A pressed fan wheel has to be joined to its motor's shaft, so that it runs true and can be taken off from the front.

Take the wheel's back face as datum.

- Wheel: 1.2 mm sheet with an 18.2 mm centre hole and three 3.2 mm holes at radius 17.5, 120° apart.
- Shaft: 12 mm, ending level with the datum, with a 15 mm shoulder 20 mm behind it. A flat lies 5 mm from the axis, 8 mm long, its middle 13 mm behind the datum.
- The motor's bearing seat begins 22 mm behind.
- A fitter can bring a long key in from the side, 25° anticlockwise of one of the holes.

The motor can give 0.6 N·m at most; the wheel turns at 1,550 rpm. The air is damp and greasy. Quantity: 20,000 a year.

Running true depends on the bore being square to the face that the wheel sits on, so both are cut in one chucking. That makes this a turned part, in free-cutting 11SMnPb30, zinc plated against damp.

An 18 mm spigot centres the wheel. The flange, 45 × 4 mm, gives it a broad seat and takes three rivets. At 0.6 N·m each carries only 0.6 / (3 × 0.0175) = 11 N.

The boss is 24 mm across, so 6 mm of wall remains round the 12 H7 bore for an M6 thread. It also leaves nearly 3 mm beside the rivet heads. Its length of 20 mm brings the end on to the shaft's shoulder, which sets the wheel's place without measuring. The M6 hole stands 13 mm back, over the middle of the flat, and at 25°, where the key comes in.

CAD program (OpenSCAD, mm):

```openscad
// Hub.

$fn = 96;

HUB_D = 24;
HUB_L = 20;
FLANGE_D = 45;
FLANGE_T = 4;
SPIGOT_D = 18;
SPIGOT_H = 2;
HUB_CHAMFER = 0.5;
BORE = 12; // H7, for the motor's shaft
RIVETS = 3;
RIVET_HOLE = 3.2;
RIVET_R = 17.5;
SET_D = 6;
SET_Z = -13;
SET_ANGLE = 25;

eps = 0.01;

module hub() {
    difference() {
        rotate_extrude()
            polygon([
                [BORE / 2, SPIGOT_H],
                [SPIGOT_D / 2 - HUB_CHAMFER, SPIGOT_H],
                [SPIGOT_D / 2, SPIGOT_H - HUB_CHAMFER],
                [SPIGOT_D / 2, 0],
                [FLANGE_D / 2, 0],
                [FLANGE_D / 2, -FLANGE_T],
                [HUB_D / 2, -FLANGE_T],
                [HUB_D / 2, -HUB_L + HUB_CHAMFER],
                [HUB_D / 2 - HUB_CHAMFER, -HUB_L],
                [BORE / 2 + HUB_CHAMFER, -HUB_L],
                [BORE / 2, -HUB_L + HUB_CHAMFER]
            ]);

        for (i = [0 : RIVETS - 1])
            rotate([0, 0, i * 360 / RIVETS])
                translate([RIVET_R, 0, -FLANGE_T - eps])
                    cylinder(d = RIVET_HOLE, h = FLANGE_T + 2 * eps);
    }
}

module set_hole() {
    translate([0, 0, SET_Z])
        rotate([0, 90, SET_ANGLE])
            cylinder(d = SET_D, h = HUB_D); // M6
}

difference() {
    hub();
    set_hole();
}
```
